One end of a mains controller's case needs a plate that closes it, holds the power connectors and fixes the box to a frame.

Datum: outer face, x from the middle, z up from the frame.
- Case 106 mm wide, from z = 2.5 to 57.5, top corners R3. Each side has grooves 0.4 deep, R1.5, at 6, 9 and 12 mm from its top and bottom.
- Countersunk M3 case screws: x = ±48.5, z = 6 and 54.
- Frame: M4 holes at x = ±41, 6.7 mm ahead of the face.
- Rocker: opening 22 x 28.5 at (-33.3, 31).
- Fuse holder: M12 neck, 11 across flats, at (-2.5, 41.5).
- Connectors: M16 necks, 15 across flats, at (-2.5, 20), (27.5, 41.5) and (27.5, 20).
- Clinched M4 earth stud: (9.5, 29).
- Fittings stand out up to 12.5 mm and need shielding.
- 100 N pull or push on any connector; 3,000 a year.

Plate and foot are one piece of 5052-H32, cut by laser and folded once, so there is no joint between the two.

The worst load is a pull on the connector at x = -2.5. The holes there leave 25.9 mm of plate height, and 52.6 N on a 46 mm lever gives 249 MPa in bare 1.5 mm sheet, above its yield of about 190 MPa. It relies on the clamped connectors and the fold; to be tested.

The foot reaches out 13.5 mm, past every fitting. Its slots, 13 x 5 mm, let the box shift 4.5 mm either way across the frame. The inside bend radius is 1.5 mm, so the lower countersinks clear the bend by only 0.1 mm and are made after folding.

Neck holes have 0.3 mm of play, and their flats stop the connectors turning. The side edges follow the case's grooves. The plate is anodised, with countersinks and earth seat left bare.

CAD program (FreeCAD, mm):

```python
"""Power plate."""

import FreeCAD as App
import Part
from FreeCAD import Vector
import math

WIDTH = 106
HEIGHT = 55
CORNER = 3
LIFT = 2.5  # air gap under the case
TOP = LIFT + HEIGHT
FLUTE_HEIGHTS, FLUTE_R, FLUTE_DEPTH = (6, 9, 12), 1.5, 0.4
PORT_X = 48.5
PORT_Z = 3.5
M3_CLEAR = 3.4
M3_SINK = 5.8
PLATE = 1.5
BEND_R = PLATE  # the tightest bend that this alloy bears
FOOT, FOOT_R = 13.5, 7
FOOT_HOLES_Y, FOOT_HOLE, FOOT_SLOT, FOOT_SLOT_X = 6.7, 4, (13, 5), 41  # slots for M4 screws
CASE_SCREWS = [(x, z) for z in (LIFT + PORT_Z, TOP - PORT_Z) for x in (-PORT_X, PORT_X)]
UPPER_ROW, LOWER_ROW, INLET_X, OUTLET_X = 41.5, 20, -2.5, 27.5
ROCKER_AT, ROCKER_CUT = (-33.3, 31), (22, 28.5)
FUSE_AT, INLET_AT = (INLET_X, UPPER_ROW), (INLET_X, LOWER_ROW)
OUTLETS_AT = [(OUTLET_X, UPPER_ROW), (OUTLET_X, LOWER_ROW)]  # for plugs whose coupling rings are 21 across at most
FUSE_NECK, SOCKET_NECK, NECK_PLAY = (12, 11), (16, 15), 0.3  # thread and width across its flats
PLATE_STUD = (9.5, 29)
M4 = 4


def drill(at, r):
    """A cutter through the upright."""
    return Part.makeCylinder(r, 3 * PLATE, Vector(at[0], -PLATE, at[1]), Vector(0, 1, 0))


def window(at, width, height):
    corner = Vector(at[0] - width / 2, -PLATE, at[1] - height / 2)
    return Part.makeBox(width, 3 * PLATE, height, corner)


def flutes(heights):
    right = [drill((WIDTH / 2 + FLUTE_R - FLUTE_DEPTH, z), FLUTE_R) for z in heights]
    return right + [flute.mirror(Vector(0, 0, 0), Vector(1, 0, 0)) for flute in right]


def neck(at, d, flats, play=0):
    return drill(at, (d + play) / 2).common(window(at, flats + play, 2 * d))


def power_cutouts():
    cutouts = [window(ROCKER_AT, *ROCKER_CUT), neck(FUSE_AT, *FUSE_NECK, NECK_PLAY)]
    return cutouts + [neck(at, *SOCKET_NECK, NECK_PLAY) for at in [INLET_AT] + OUTLETS_AT]


def bent_sheet():
    """The upright, the bend and the foot, with rounded corners."""
    x = -WIDTH / 2
    bend_z = PLATE + BEND_R
    outer_r = BEND_R + PLATE
    s = math.sqrt(0.5)

    def p(y, z):
        return Vector(x, y, z)

    profile = Part.Wire([
        Part.makePolygon([p(0, bend_z), p(0, TOP), p(PLATE, TOP), p(PLATE, bend_z)]),
        Part.Arc(
            p(PLATE, bend_z),
            p(-BEND_R + outer_r * s, bend_z - outer_r * s),
            p(-BEND_R, 0),
        ).toShape(),
        Part.makePolygon([p(-BEND_R, 0), p(-FOOT, 0), p(-FOOT, PLATE), p(-BEND_R, PLATE)]),
        Part.Arc(
            p(-BEND_R, PLATE),
            p(-BEND_R + BEND_R * s, bend_z - BEND_R * s),
            p(0, bend_z),
        ).toShape(),
    ])
    sheet = Part.Face(profile).extrude(Vector(WIDTH, 0, 0))

    def at_side(edge):
        return abs(abs(edge.CenterOfMass.x) - WIDTH / 2) < 1e-4

    top = [e for e in sheet.Edges if at_side(e) and abs(e.CenterOfMass.z - TOP) < 1e-4]
    sheet = sheet.makeFillet(CORNER, top)
    front = [e for e in sheet.Edges if at_side(e) and abs(e.CenterOfMass.y + FOOT) < 1e-4]
    return sheet.makeFillet(FOOT_R, front)


def foot_slot(x):
    length, width = FOOT_SLOT
    r = width / 2
    a = length / 2 - r
    y, z = -FOOT_HOLES_Y, -PLATE
    outline = Part.Wire([
        Part.makeLine(Vector(x - a, y - r, z), Vector(x + a, y - r, z)),
        Part.Arc(Vector(x + a, y - r, z), Vector(x + a + r, y, z), Vector(x + a, y + r, z)).toShape(),
        Part.makeLine(Vector(x + a, y + r, z), Vector(x - a, y + r, z)),
        Part.Arc(Vector(x - a, y + r, z), Vector(x - a - r, y, z), Vector(x - a, y - r, z)).toShape(),
    ])
    return Part.Face(outline).extrude(Vector(0, 0, 3 * PLATE))


def end_plate(cutouts):
    """The bent plate; the edges above its bend follow the flutes of the shells."""
    plate = bent_sheet()
    plate = plate.cut(flutes([z for h in FLUTE_HEIGHTS for z in (LIFT + h, TOP - h)]))
    plate = plate.cut(cutouts)
    foot_hole = Part.makeCylinder(FOOT_HOLE / 2, 3 * PLATE, Vector(0, -FOOT_HOLES_Y, -PLATE))
    plate = plate.cut([foot_hole, foot_slot(-FOOT_SLOT_X), foot_slot(FOOT_SLOT_X)])
    for x, z in CASE_SCREWS:
        plate = plate.cut(drill((x, z), M3_CLEAR / 2))
        # a 90 degree countersink, as deep as its radius
        sink = Part.makeCone(M3_SINK / 2, 0, M3_SINK / 2, Vector(x, 0, z), Vector(0, 1, 0))
        plate = plate.cut(sink)
    return plate


plate = end_plate(power_cutouts())
plate = plate.cut(drill(PLATE_STUD, M4 / 2))

result = plate
Part.show(result)
```
